Four of these, 4,000 a year, carry a camera drone's payload frame, one at each corner. Each sits under a hanger and holds three rubber dampers on its top face. Datum: the hanger's centreline for x, the aircraft's middle for y.

- Hanger: flat underside from y = 48 to 56, taking 2.9 mm screws at (±6.5, 52). Two ribs at x = ±6.5 continue that face inward to y = 28.
- Dampers: 10 mm across, with M3 threads 4 mm deep, at (±10, 66) and (0, 96).
- A safety pin with an M3 thread stands at (0, 119).

The dampers press down with 19 N together at full thrust, and once with about 160 N if the rescue parachute opens. All screws enter from below. Weight counts.

All contacts lie on one face, so a flat plate does it, routed from phenolic laminate 3 mm thick.

The dampers overhang the screws, and alone would prise them out. The plate therefore runs inward to y = 27, under the hanger's ribs, and levers against their tips. At 160 N each screw then pulls about 160 N.

The weakest section is the screw line, 28.8 mm wide less two 3.4 mm holes. Flight puts about 14 MPa there. The parachute's opening puts 53 N x (14 + 14 + 44) mm / 33 mm³ = 116 MPa there, close to what the laminate bears, so that case needs a test.

The plate is 32 mm wide at the pair of dampers, leaving 1 mm beside them, and tapers toward the single damper and the pin. An M3 x 6 screw through 3 mm enters the damper by 3 mm and does not bottom.

CAD program (CadQuery, mm):

```python
"""Damper foot."""

import cadquery as cq

M3_HOLE = 3.4
DAMPER_X = 110
DAMPERS = [(-10, 66), (10, 66), (0, 96)]
CATCH_Y = 119
FOOT_T = 3
FOOT = [(-11, 27), (11, 27), (16, 64), (16, 76), (7, 126), (-7, 126), (-16, 76), (-16, 64)]
HANGER_Y = 48
HANGER_T = 8
HANGER_FOOT_SCREWS = (DAMPER_X - 6.5, DAMPER_X + 6.5)

HANGER_MID = HANGER_Y + HANGER_T / 2

foot = (
    cq.Workplane("XY")
    .polyline(FOOT)
    .close()
    .extrude(FOOT_T)
    .edges("|Z and (<X or >X)")
    .fillet(8)
    .edges("|Z and <Y")
    .fillet(3)
    .edges("|Z and >Y")
    .fillet(5)
    .faces(">Z")
    .workplane(origin=(0, 0, 0))
    .pushPoints([*DAMPERS, (0, CATCH_Y), *[(x - DAMPER_X, HANGER_MID) for x in HANGER_FOOT_SCREWS]])
    .hole(M3_HOLE)
)

result = foot
```
